Stop a robot's battery pack from rattling. The pack is 133 mm long, 38 mm wide and 38 mm high, and weighs 400 g. It is pushed up into a pocket from below, and a screwed cover then carries it.

Between the pack's top and the pocket's flat roof there remains a gap of 1.3 mm. Measured from the pack's centre, the roof is free over ±65 mm lengthwise and ±19 mm across. Beyond that, at one end, is an opening for the pack's plug. The robot bumps into furniture and drops off door sills all day. The part has to stay in the pocket when the pack is changed. Quantity: 60,000 a year.

A soft pad that is thicker than the gap takes up the tolerances of pack, pocket and cover at once. I use 2 mm foam, squeezed to 1.3 mm, which is about a third. That leaves spring in reserve if the gap turns out larger.

The pack weighs 3.9 N. On a pad of 90 x 20 mm this is 2.2 kPa for each g of shock, a light load for foam. Covering the whole roof would only make the cover harder to close. At 90 mm long the pad still supports the pack well out from its middle, and it stays 20 mm short of the free roof's end, away from the plug.

It is die cut from sheet with an adhesive film on one face, which holds it to the roof when the pack comes out. The corners have a 3 mm radius so that they don't peel.

CAD program (FreeCAD, mm):

```python
"""Battery pad."""

import FreeCAD as App
import Part
from FreeCAD import Vector

width, length, radius = 90, 20, 3
height = 2

block = Part.makeBox(width, length, height, Vector(-width / 2, -length / 2, 0))
corners = [e for e in block.Edges if abs(e.CenterOfMass.z - height / 2) < 1e-6]
block = block.makeFillet(radius, corners)

result = block
Part.show(result)
```
